A cabinet door 770 wide and 1574 high is a pan of 2 mm steel, 18 deep overall. It hangs on pins at its right edge and locks at two points on the left. A foam strip round its edge pushes it outward, and the large face must not bow or drum.

Design an upright stiffener for the inside of the face:

- It may stand 16 mm off the inner face, level with the pan's rim.
- One of the two places lies between a handle opening and a window frame that are 80 apart. A door hook, welded to the inner face in that strip, leaves 40 free beside the window frame.
- The lowest 60 mm of the door must stay free for the door stay.
- It swings with the door and is painted with it.
- Two per door, 1,200 a year.

Depth gives stiffness, so I use all 16 mm of it. The part is a channel folded from 1.5 mm DC01, with a 30 mm web lying flat on the door and two flanges standing back. The web gives room for spot welds between the flanges, and 30 mm fits into the 40 mm between the hook and the window frame, with 5 mm to spare on each side. In the middle of the 80 mm strip it would hit the hook.

The channel's own second moment of area is about 2,000 mm⁴. The same 30 mm width of the 2 mm door face has 30 x 2³ / 12 = 20 mm⁴, so the stiffener is about a hundred times stiffer than the strip of sheet beneath it.

It is 1400 long. Centred on the door, it ends 87 mm from the top and bottom edges, which clears the stay. Laser and brake need no tool of their own for so plain a section.

The model, in CadQuery:

```python
"""Door stiffener, drawn lying down: its length, upright on the door, runs along X, and Z points into the cabinet."""

import cadquery as cq

SKIN = 1.5
STIFFENER_L = 1400

length = STIFFENER_L
web = 30
flange = 16
t = SKIN
r = t

# A channel, with the outside of its web on the origin
inside = (
    cq.Workplane("XY", origin=(0, 0, t))
    .box(length, web - 2 * t, flange - t, centered=(True, True, False))
    .faces("<Z")
    .edges("|X")
    .fillet(r)
)

result = (
    cq.Workplane("XY")
    .box(length, web, flange, centered=(True, True, False))
    .faces("<Z")
    .edges("|X")
    .fillet(r + t)
    .cut(inside)
)
```
